Closes a cylinder's belt case and carries screw thrust and gearbox. Datum: screw axis, x toward the gearbox, z = 0 on the case's rim.

- Case opening: x −62 to 178, y ±65, corners R14. Outside, the case is x −78 to 186, y ±79; a 3 mm window cover lies on its face at x = −78 and reaches up to z = −1. Six M6 screws come from below at x −52, 84, 172, y ±72.
- Above, at z = 18, sits a bearing block with a 59.94 mm spigot, 2.5 mm long. Four M10 screws from below, on a 72 mm square, hold it.
- A 37 × 46.8 mm ring under the bearing passes 13.5 kN down, at z = 15.
- Below the ring: a 25 × 40 × 7 seal, then a 32 mm locknut turned with a hook spanner, at z = 0.25 to 6.25. The screw's end runs on down to z = −50.
- Gearbox on top at x = 120, adjustable ±2 mm for belt tension: 80 mm pilot, 19 mm long; four M8 on a 130 mm circle, from below.
- Grease must stay off the belt. 240 a year.

Thrust, seal and gearbox all refer to the screw's axis, so one plate of 6061, 18 mm thick, holds them together. A 2 mm lip drops into the case's opening with 0.1 mm of play and locates it.

From above, a 60 mm recess, 3 mm deep, centres the bearing block, and the ring rests on its floor. Under the ring a ledge 8 mm thick remains over the locknut's space: 13,500 / (π × 48 × 8) = 11 MPa in shear. As a beam across the 130 mm opening, with 111 mm of width left beside that space, the plate sees about 6,750 × 52 / (111 × 18² / 6) = 59 MPa.

The seal sits in a 40 mm bore. The 48 mm hole below leaves 8 mm round the locknut, but the nut lies wholly inside it, 2.25 mm up from the mouth, so a flat hook spanner's handle strikes the hole's wall. The nut needs a tubular socket with lugs for its slots instead, less than 48 mm outside and hollow for at least 51 mm below the nut, to pass over the screw's end. The M10 heads are sunk, with 9 mm of metal under them.

For belt tension, the gearbox's pilot hole and its four screw holes are slots, each 4 mm longer than wide, so the gearbox slides 2 mm each way. The upper edge has a 3 mm bevel.

CAD program (FreeCAD, mm):

```python
"""Case lid. Carries the screw's bearings, and the gearbox, whose pilot slides in a slot to tension the belt. The case's rim, z = 0 in the brief, is at z = 147 here."""

from math import cos, radians, sin
import FreeCAD as App
import Part
from FreeCAD import Vector

LEAD_IN = 0.8
END_PLAY = 0.1
LID_Z = 147
LID_TOP = 165
LID_R = 4
LID_BEVEL = 3
CASE_OUT = -78
CASE_IN = 186
CASE_W = 158
CASE_WALL = 14
POCKET_OUT = -62
POCKET_IN = 178
POCKET_R = 14
LIP_H = 2
CASE_HOLES = [(x, y) for x in (-52, 84, 172) for y in (-72, 72)]
MOTOR_X, TENSION = 120, 2  # belt centres; the gearbox slides so far each way
PORTS = [(x, y) for x in (-36, 36) for y in (-36, 36)]  # ISO 15552 size 80: M10 on a 72 square
TIE_SEAT = 156
BLOCK_PILOT = 60
BLOCK_RECESS = 3
GEAR_PILOT = 80
GEAR_PCD = 130
GEAR_HOLES = [(GEAR_PCD / 2 * cos(radians(a)), GEAR_PCD / 2 * sin(radians(a))) for a in (45, -45, 135, -135)]
SMALL_SEAL = (25, 40, 7)
LOCKNUT_ROOM = 48
RECESS_Z = LID_TOP - BLOCK_RECESS
SEAL_Z = RECESS_Z - SMALL_SEAL[2]
CLEAR = {3: 3.4, 4: 4.5, 5: 5.5, 6: 6.6, 8: 9, 10: 11}
COUNTERBORE = {6: 11, 10: 17.5}
UP, DOWN = Vector(0, 0, 1), Vector(0, 0, -1)


def bore(part, at, way, d, depth, lead=0.0):
    """Takes a round hole out of the part being built, from a point along a direction, with a lead-in."""
    part = part.cut(Part.makeCylinder(d / 2, depth, Vector(*at), way))
    if lead:
        part = part.cut(Part.makeCone(d / 2 + lead, d / 2, lead, Vector(*at), way))
    return part


def oblong(x0, x1, y0, y1, r, z0, z1):
    """A block with rounded upright corners."""
    block = Part.makeBox(x1 - x0, y1 - y0, z1 - z0, Vector(x0, y0, z0))
    upright = [e for e in block.Edges if abs(e.Vertexes[0].Z - e.Vertexes[1].Z) > 0.01]
    return block.makeFillet(r, upright)


def slot(x, y, travel, d, z0, z1):
    """A slot along x, its end centres travel to each side of (x, y)."""
    r = d / 2
    a, b = Vector(x - travel, y - r, z0), Vector(x + travel, y - r, z0)
    c, e = Vector(x + travel, y + r, z0), Vector(x - travel, y + r, z0)
    wire = Part.Wire([
        Part.LineSegment(a, b).toShape(),
        Part.Arc(b, Vector(x + travel + r, y, z0), c).toShape(),
        Part.LineSegment(c, e).toShape(),
        Part.Arc(e, Vector(x - travel - r, y, z0), a).toShape(),
    ])
    return Part.Face(wire).extrude(Vector(0, 0, z1 - z0))


LID_PLAN = (CASE_OUT - 3, CASE_IN, -CASE_W / 2, CASE_W / 2, LID_R)
POCKET_HALF = CASE_W / 2 - CASE_WALL
LIP = (POCKET_OUT + END_PLAY, POCKET_IN - END_PLAY, END_PLAY - POCKET_HALF, POCKET_HALF - END_PLAY, POCKET_R)
LIP_Z, SEAL_MOUTH = LID_Z - LIP_H, SEAL_Z - 1
GEAR_SCREWS = [(MOTOR_X + x, y) for x, y in GEAR_HOLES]

lid = oblong(*LID_PLAN, LID_Z, LID_TOP)
lid = lid.makeChamfer(LID_BEVEL, [e for e in lid.Edges if e.CenterOfMass.z > LID_TOP - 0.01])
lid = lid.fuse(oblong(*LIP, LIP_Z, LID_Z)).removeSplitter()
lid = bore(lid, (0, 0, LID_TOP), DOWN, BLOCK_PILOT, BLOCK_RECESS, LEAD_IN)
lid = bore(lid, (0, 0, LIP_Z), UP, LOCKNUT_ROOM, SEAL_MOUTH - LIP_Z)
lid = bore(lid, (0, 0, SEAL_MOUTH), UP, SMALL_SEAL[1], LID_TOP - SEAL_MOUTH, LEAD_IN)
for x, y in PORTS:
    lid = bore(lid, (x, y, LIP_Z), UP, CLEAR[10], LID_TOP - LIP_Z)
    lid = bore(lid, (x, y, LIP_Z), UP, COUNTERBORE[10], TIE_SEAT - LIP_Z)
for x, y in CASE_HOLES:
    lid = bore(lid, (x, y, LID_TOP), DOWN, 6, LID_TOP - LID_Z)
lid = lid.cut(slot(MOTOR_X, 0, TENSION, GEAR_PILOT + END_PLAY, LIP_Z, LID_TOP))
for x, y in GEAR_SCREWS:
    lid = lid.cut(slot(x, y, TENSION, CLEAR[8], LIP_Z, LID_TOP))

result = lid.removeSplitter()
Part.show(result)
```
